An indoor teaching robot carries a depth camera on top of its mast. This part joins the camera to the mast's flat top plate. Heights are from that plate, and sideways distances from the centre of its hole pattern.
- The plate has four 4.5 mm holes on a 15 mm square.
- The heads of the mast's four screws, 7.6 mm across, stand on the plate: two 23.5 mm in front of the centre and 45 mm to each side, two 23.5 mm behind it and 30 mm to each side. They are driven from above with this part in place.
- The camera is a bar up to 280 mm long, 60 deep and 0.6 kg. A foot hangs under its middle, up to 80 wide and 35 high.
- The camera's underside should lie 40 to 45 mm up.
- Its lenses lie within 75 mm of the middle, and nothing may stand in front of them.
- It must not slide forward, back or sideways when the robot brakes, and it lifts out by hand.
- A hand may press down on either end of the part with 40 N.
- Dry rooms; 400 a year.

The camera's foot needs a well and its body needs two shelves, so one strip of 2 mm 5052 is folded into a channel with a seat at each side. The channel is 86 mm wide inside, so an 80 mm foot fits and also stops the camera from sliding sideways. The seats are 42 mm up and reach 98 mm from the middle.

At each end the sheet widens and folds up into two prongs, 62 mm apart inside, which hold a 60 mm deep body front and rear. They rise 40 mm and are 15 mm wide. They begin 83 mm out, clear of the lenses, and their tips are rounded for hands.

A 40 N push at one end bends the 36 mm wide strip at the channel's lower corner: 40 x 57 / 24 = 95 MPa, which 5052-H32 bears without a set. Laser and brake make it from one blank, with four 4.5 mm holes in the floor for the screws.

The part in CadQuery (millimetres):

```python
"""Cradle."""

import cadquery as cq

SHEET = 2
BEND = 2  # inside radius of every bend
CLEAR_M4 = 4.5
CRADLE_SCREWS = 15
CRADLE_CHANNEL, CRADLE_DEPTH, CRADLE_SEAT, CRADLE_SPAN = 90, 36, 42, 196
PRONG_WIDTH, PRONG_HEIGHT, PRONGS_OUTSIDE = 15, 82, 66
SIDES = (-1, 1)  # right, left

wall, seat, end, prong = CRADLE_CHANNEL / 2, CRADLE_SEAT, CRADLE_SPAN / 2, PRONGS_OUTSIDE / 2


def at_bend(edge):
    """Whether an edge of the channel lies at a bend, not at the ends of the sheet."""
    return abs(edge.Center().x) < end - SHEET


cradle = (
    cq.Workplane("XZ")
    .polyline([
        (-end, seat - SHEET), (-wall, seat - SHEET), (-wall, 0),
        (wall, 0), (wall, seat - SHEET), (end, seat - SHEET),
        (end, seat), (wall - SHEET, seat), (wall - SHEET, SHEET),
        (-wall + SHEET, SHEET), (-wall + SHEET, seat), (-end, seat),
    ])
    .close()
    .extrude(CRADLE_DEPTH / 2, both=True)
)
cradle = cradle.edges("|Y").filter(at_bend).edges(">>Z[1] or >>Z[2]").fillet(BEND)
cradle = cradle.edges("|Y").filter(at_bend).edges("<Z or >Z").fillet(BEND + SHEET)

fork = (
    cq.Workplane("YZ")
    .polyline([
        (-prong, PRONG_HEIGHT), (-prong, seat - SHEET), (prong, seat - SHEET), (prong, PRONG_HEIGHT),
        (prong - SHEET, PRONG_HEIGHT), (prong - SHEET, seat), (-prong + SHEET, seat), (-prong + SHEET, PRONG_HEIGHT),
    ])
    .close()
    .extrude(PRONG_WIDTH / 2, both=True)
    .edges("|X").edges(">>Z[1]").fillet(BEND)
    .edges("|X").edges("<Z").fillet(BEND + SHEET)
    .edges("|Y").edges(">Z").fillet(PRONG_WIDTH / 2 - 0.5)
)
for side in SIDES:
    cradle = cradle.union(fork.translate((side * (end - PRONG_WIDTH / 2), 0, 0)))

result = (
    cradle.faces("<Z").workplane(origin=(0, 0, 0))
    .rarray(CRADLE_SCREWS, CRADLE_SCREWS, 2, 2)
    .hole(CLEAR_M4)
)
```
